A microswitch on the front of a moving lift block tells a plasma table that its torch has touched the sheet, and its soldered terminals and thin wires need a shield and a hold, as they travel 100 mm up and down with the block. From the midpoint of the switch's two M2 screw holes, 9.5 mm apart, the terminals spread 8 mm to either side and reach 9.3 mm down, the lever works above 7.3 mm, the block ends 34 mm down, a rail carriage lies 13.5 mm to the right and a cover 15.5 mm to the left. The case is 6.4 mm thick, a metal plate slides 13 mm in front of the block's face, the wires come up from below and may be tugged with 5 N, and 500 guards a year are wanted.

Only 6.6 mm lies between the switch and the sliding plate, and screw heads need part of it. A flat 1 mm sheet under the switch's own screws fits: with M2 heads 2 mm high, 3.6 mm stays free.

It is laser-cut from 304 stainless, which needs no coating, and deburred, as wires lie against it.

- **Outline:** 21.5 x 38 mm. It covers all three terminals, and keeps 3.5 mm from the rail carriage and 4 mm from the cover. The upper edge stays below the lever, and the lower one ends 1 mm above the block's end.
- **Tie:** two 2 x 4 mm slots, 28 mm below the screws, hold the wires by a cable tie, so a tug doesn't reach the solder.
- **Strength:** a 5 N tug square to the sheet acts 28 mm from the screws. Across their holes, 5 × 28 / (16.7 × 1² / 6) = 50 MPa, far under the steel's yield.

CAD program (OpenSCAD, mm):

```openscad
// Switch guard. Lies on the touch switch, covers its terminals and takes the tie of its wires

$fn = 96;

BOTH = [-1, 1];
CLEAR_2 = 2.4;  // clearance hole
GUARD_T = 1;
GUARD_TIE = [-3.5, -28];
MICRO_PITCH = 9.5;  // between the mounting holes
eps = 0.01;

// Holes that go in against each place's z axis.
module holes(d, depth, places) {
    for (p = places)
        translate([p[0], p[1], p[2] - depth - eps])
            cylinder(d = d, h = depth + 2 * eps);
}

module outline(points, r) {
    offset(r = r) offset(delta = -r) polygon(points);
}

module rounded(w, h, r) {
    offset(r = r) square([w - 2 * r, h - 2 * r], center = true);
}

module guard() {
    x = GUARD_TIE[0];
    y = GUARD_TIE[1];
    difference() {
        linear_extrude(GUARD_T)
            outline([[x - 8, y - 5], [10, y - 5], [10, 5], [x - 8, 5]], r = 2);
        holes(CLEAR_2, GUARD_T, [for (s = BOTH) [s * MICRO_PITCH / 2, 0, GUARD_T]]);
        for (s = BOTH)
            translate([x + s * 3, y, -eps])
                linear_extrude(GUARD_T + 2 * eps)
                    rounded(2, 4, 0.5);
    }
}

guard();
```
